- Middle stage of a brush roller's drive: takes a toothed belt and drives a gear.
- Runs on a fixed steel pin, 3 mm across. Datum: the belt's inner edge, z 0.
- Belt: 2 mm pitch, round teeth, z 0 to 4, from a 14-tooth pulley. This stage must reduce the speed about 2.9 times.
- Gear: nylon, module 0.6, 34 teeth shifted by −0.35 modules, z −5.7 to −1.5, centre distance 14.1 mm.
- End room on the pin: from a 5 mm thrust boss at z −5.7 to a flat wall at z 5.2.
- About 3,300 rpm; 0.023 N m running, 0.10 N m in a jam. Greased, in a closed case.
- 100,000 a year.

Pulley and pinion turn together, so they are one moulding and no joint has to carry the torque. Acetal runs well on a steel pin and against a nylon gear.

The belt's ratio asks for 14 × 2.86 = 40 teeth. The gear's 14.1 mm centre distance then fixes the pinion: 2 × 14.1 / 0.6 − 34 = 13 teeth. They are shifted outward by 0.35 modules to match the gear, which also thickens their roots.

In a jam the tooth force is 0.10 / 0.0039 = 26 N. On 4.1 mm of shared face, with a form factor of about 0.3, that makes 35 MPa, which acetal stands for a moment.

A flange 26.8 mm across separates belt and gear. It ends at z −1.1, so it passes the gear with 0.4 mm to spare. The pulley is hollowed from its open side to keep the plastic even. The bore is 3.15 mm, and the ends leave 0.1 mm to each thrust face.

The part in CadQuery (millimetres):

```python
"""Idler."""

import math
import cadquery as cq

DRAFT = 0.6
SKIN = 2.0
RUN = 0.15
SHIFT = 0.35
PINION_THIN = 0.07
GEAR_COVER_END = 100.4
ROLLER_STAGE = (0.6, 13, 34)
IDLER_PINION_END = -5.6
BELT_PITCH = 2
BELT_W = 4
BELT_X = 93.2
PULLEYS = (14, 40)


def polar(r, angle):
    return r * math.cos(math.radians(angle)), r * math.sin(math.radians(angle))


def teeth(module, count, z0, z1, shift=0.0, thin=PINION_THIN):
    """An involute gear of 20 degrees, with a tooth on +x."""
    pitch, pressure = module * count / 2, math.radians(20)
    base, root, tip = pitch * math.cos(pressure), pitch + module * (shift - 1.25), pitch + module * (shift + 1)
    involute = lambda a: math.tan(a) - a
    half = lambda r: math.degrees((math.pi / 2 + 2 * shift * math.tan(pressure) - thin) / count + involute(pressure) - involute(math.acos(min(base / r, 1))))
    step, middle = 360 / count, (base + tip) / 2
    outline = cq.Workplane("XY", origin=(0, 0, z0)).moveTo(*polar(root, -half(root)))
    for k in range(count):
        at = lambda r, side: polar(r, k * step + side * half(r))
        outline = (
            outline.lineTo(*at(base, -1))
            .threePointArc(at(middle, -1), at(tip, -1))
            .threePointArc(at(tip, 0), at(tip, 1))
            .threePointArc(at(middle, 1), at(base, 1))
            .lineTo(*at(root, 1))
            .threePointArc(polar(root, (k + 0.5) * step), polar(root, (k + 1) * step - half(root)))
        )
    return outline.close().extrude(z1 - z0)


def pulley(count, z0, z1):
    """A pulley for a round-toothed belt of 2 mm pitch, with a groove on +x."""
    r = count * BELT_PITCH / (2 * math.pi) - 0.27
    groove = (
        cq.Workplane("XY", origin=(0, 0, z0))
        .polyline([(0.3, -0.85), (0.3, 0.85), (-0.5, 0.52), (-0.8, 0.22), (-0.8, -0.22), (-0.5, -0.52)])
        .close()
        .extrude(z1 - z0)
        .val()
    )
    grooves = cq.Workplane("XY").polarArray(r, 0, 360, count).eachpoint(lambda loc: groove.moved(loc))
    return cq.Workplane("XY", origin=(0, 0, z0)).circle(r).extrude(z1 - z0).cut(grooves)


def make_idler():  # a pulley and the pinion of the spur stage
    module, count, _ = ROLLER_STAGE
    top, floor = BELT_W + 0.5, 1
    hub_end = GEAR_COVER_END - SKIN - 0.1 - BELT_X
    lean = (top - floor) * math.tan(math.radians(DRAFT))

    flange = cq.Workplane("XY", origin=(0, 0, -1.1)).circle(26.8 / 2).extrude(0.8)
    recess = (
        cq.Workplane("XZ")
        .polyline([(6.6 / 2, top), (20 / 2, top), (20 / 2 - lean, floor), (6.6 / 2 + lean, floor)])
        .close()
        .revolve(360, (0, 0, 0), (0, 1, 0))
    )
    hub = cq.Workplane("XY", origin=(0, 0, IDLER_PINION_END)).circle(5 / 2).extrude(hub_end - IDLER_PINION_END)
    bore = cq.Workplane("XY", origin=(0, 0, -7)).circle((3 + RUN) / 2).extrude(14)

    return (
        pulley(PULLEYS[1], -0.3, top)
        .union(flange)
        .cut(recess)
        .union(teeth(module, count, IDLER_PINION_END, -1.1, SHIFT))
        .union(hub)
        .cut(bore)
    )


result = make_idler()
```
